- Spreads the heat of one sealed lamp into the air inside a crawler's hull: about 2.5 W steady. The lamp is dimmed above 70 °C.
- Datum: the hull's centre, x across, y towards the end.
- The heat arrives in a metal bar whose flat underside spans x = 50.5 to 68.5 and y = 133.5 to 145.5 mm, with an M3 thread at (59.5, 137.5).
- A plastic post at (30, 72), level with that face, takes a 2.2 mm thread-forming screw.
- Keep clear of: the end wall at y = 143; the side wall at x = 73; 12 mm columns at (70, 118) and (70, 59); a rib up to x = 45 at y = 133; the lamp's lead, which drops through at (34, 122); at the bow, the turret's pinion, which reaches out to y = 58 between x = 0 and 10.
- The next quarter of the hull, across x = 0, is a mirror image, and all four quarters need one.
- 600 a year.

The plate gets its area from the free space between the columns, the rib, the pinion and the centre line. It covers about 3,860 mm², or 0.0077 m² on both faces. At some 10 W/m²K, 2.5 W warms it about 32 K above the hull's air on average. The end under the bar runs hotter, since the heat loses about 8 K along the neck beside the outer column, 21 mm wide, and 6 K in spreading beyond it. That end is some 46 K above the air, and the lamp at least 2 K more across its thermal pad, so it is dimmed once the hull's air passes about 22 °C.

As drawn, the plate misses its 2.5 W steady. Four lamps and the 4 W radio put 14 W into the shut hull, whose 0.16 m² of wall passes some 4 W/m²K, so on a day of 18 °C its air stands at about 40 °C. The sheet must be 2.5 mm thick, which cuts the 14 K to about 8 K. Its edges at x = 2, x = 62 and y = 118 must be turned up by 18 mm, which brings the surface to about 0.0128 m² and the average to 20 K. With the pad's 2 K that makes 30 K, or 70 °C at the lamp. Bent so, it needs a left and a right piece.

Sheet of 5052 aluminium, 1.5 mm thick, is cut by laser and anodised, since a bare surface would radiate little. It stays flat, with no bend, so turning it over gives the mirror-image piece. One part number serves all four corners.

A tongue 18 mm wide, as wide as the bar, runs out under it to y = 142 and stops about 1 mm short of the wall. The inner corner is cut back to x = 41 beyond y = 118, which lets the lead drop past.

The hole at the bar is 3.4 mm. The one at the post is 2.9 mm for a 2.2 mm screw, so it takes up the error between metal and plastic.

CAD program (build123d, mm):

```python
"""Heat plate."""

import math
from functools import cache
from build123d import *

CLEAR = {2: 2.4, 2.5: 2.9, 3: 3.4, 6: 6.4}  # clearance holes by thread
SINK_W = 18
PAD_T = 0.5
HULL_END = 146
POD_LAMP = (59.5, 115.5)
PLATE_T, PLATE_POST, SINK_SCREW = 1.5, (30, 72), 8  # a plate under each deck lamp's sink gives its heat to the hull's air
CUT = Mode.SUBTRACT
ON = (Align.CENTER, Align.CENTER, Align.MIN)
UP = (0, 0, 1)


def outline(corners):
    """A face through corners (x, y) or (x, y, radius)."""
    points, runs = [Vector(*c[:2]) for c in corners], []
    for k, (corner, here) in enumerate(zip(corners, points)):
        back, on = (points[k - 1] - here).normalized(), (points[(k + 1) % len(points)] - here).normalized()
        if len(corner) > 2:
            half = math.radians(back.get_angle(on)) / 2
            reach, crown = corner[2] / math.tan(half), corner[2] / math.sin(half) - corner[2]
            runs.append([here + back * reach, here + (back + on).normalized() * crown, here + on * reach])
        else:
            runs.append([here])
    edges = []
    for run, following in zip(runs, runs[1:] + runs[:1]):
        edges += [Edge.make_three_point_arc(*run)] if len(run) > 1 else []
        edges += [Edge.make_line(run[-1], following[0])] if (run[-1] - following[0]).length > 1e-6 else []
    face = Face(Wire(edges))
    return face if face.normal_at().Z > 0 else -face


def posts(places, d, z0, z1, mode=Mode.ADD):
    with Locations([(x, y, z0) for x, y in places]):
        Cylinder(d / 2, z1 - z0, align=ON, mode=mode)


def upright(corners, z0, z1, mode=Mode.ADD):
    extrude(Plane.XY.offset(z0) * outline(corners), z1 - z0, dir=UP, mode=mode)


PLATE_SCREW = (POD_LAMP[0], HULL_END - PAD_T - SINK_SCREW)


@cache
def make_heat_plate():
    """Over one quarter of the hull; turned over, it serves the next."""
    (x, y), half = PLATE_SCREW, SINK_W / 2
    with BuildPart() as plate:
        upright([(2, 62, 3), (62, 62, 3), (62, 127, 2), (x + half, 127, 2), (x + half, y + 4.5, 2), (x - half, y + 4.5, 2), (x - half, 131, 2), (41, 131, 2), (41, 118, 3), (2, 118, 3)], 0, PLATE_T)
        posts([PLATE_SCREW], CLEAR[3], 0, PLATE_T, CUT)
        posts([PLATE_POST], CLEAR[2.5], 0, PLATE_T, CUT)
    return plate.part


result = make_heat_plate()
```
